Splashes running along a site cable must not reach the terminals of a plug. One part has to seal every cable that the plug takes, 200,000 plugs a year.
- Cable: round rubber jackets from 11 to 22 mm, pushed in from behind by the electrician, who has a knife.
- Seat: a wall across the plug's body, 2.5 mm thick, with a 30 mm hole on the axis.
- Ahead of the wall: the wiring room, about 49 mm across.
- Behind the wall: a cable clamp whose front ring, 34.6 mm inside, comes within 2.5 mm.
- The seal must work whether the clamp is tight or slack, and stay in the wall while a cable is pushed in or drawn out.
- It lives outdoors, in sun and frost.

EPDM stands weather and stretches far enough, so the jacket itself can make the seal by opening a tight bore. No clamp force is needed.

A single bore can't serve 11 to 22 mm, so the nose has three: 9.5, 12.5 and 16 mm, with walls of 1.2 mm. The electrician cuts it back to 12.5 mm for jackets from 14 mm, and to 16 mm from 17.5 mm. The least stretch is then 17.5 / 16, or 9%. The cut can't be undone, and the jacket must reach right through the nose.

A groove 30.8 mm across buttons into the 30 mm hole. Its rubber is 2.9 mm thick and pressed inward by 0.4 mm all round. Nothing backs it from inside, so the ring shrinks by 0.8 / 30.8, or 2.6%, rather than thins. With a modulus of 3 MPa it bears on the hole with about 3 x 2.9 x 0.4 / 14², or 0.018 MPa. That equals 1.8 m of water, enough against splashes. A ramped bead ahead of the wall lets it push in from behind and resists a cable being drawn out. A 34.8 mm flange, 2 mm thick, stops it passing through when a cable is pushed in.

Compression moulding suits the shape: the parting lines stay off the sealing faces and the bead is stripped from the mould.

The model, in build123d:

```python
"""Cable seal. Z points ahead, and the wall lies from z = -88.5 to -86."""

from build123d import *

WALL = 2
BORE = [(-24.5, 0, 27.5), (-29, 0.7, 25.7), (-72, 0.7, 25.2), (-86, 0.4, 24.7)]
PASSAGE_R, WALL_Z, SEAL_Z, SQUEEZE = 15, BORE[-1][0], -88.5, 0.4
SEAL_BORES, SEAL_STEP, SEAL_T = (25, 16, 12.5, 9.5), 4, 1.2


def outline(plane, *corners):
    """A polygon on the plane; a corner's third number rounds it."""
    with BuildSketch(plane) as sketch:
        with BuildLine():
            Polyline([c[:2] for c in corners], close=True)
        make_face()
        for u, v, radius in (c for c in corners if len(c) == 3):
            fillet(sketch.vertices().sort_by_distance((u, v))[0], radius)
    return sketch.sketch


def section(*corners):
    """Half a section, (radius, z), to revolve."""
    return outline(Plane.XZ, *corners)


seat, mouth, inside, outside = PASSAGE_R + SQUEEZE, SEAL_BORES[0] / 2, [], []
for k, bore in enumerate(SEAL_BORES[1:], 1):
    z = WALL_Z + k * SEAL_STEP
    inside += [(bore / 2, z + 1.5), (bore / 2, z + SEAL_STEP)]
    outside += [(bore / 2 + SEAL_T, z + 2), (bore / 2 + SEAL_T, z + SEAL_STEP + 0.5)]
with BuildPart() as seal:
    # The stepped nose, a ramped bead before the wall, and a flange behind it
    revolve(section(
        (mouth, WALL_Z + 1), *inside[:-1], (SEAL_BORES[-1] / 2, outside[-1][1]), *reversed(outside),
        (mouth, WALL_Z + 3), (PASSAGE_R - 0.5, WALL_Z + 3), (seat + 1, WALL_Z + 0.8), (seat + 1, WALL_Z), (seat, WALL_Z),
        (seat, SEAL_Z), (seat + 2, SEAL_Z), (seat + 2, SEAL_Z - WALL, 0.5), (mouth, SEAL_Z - WALL, 1)))

result = seal.part
```
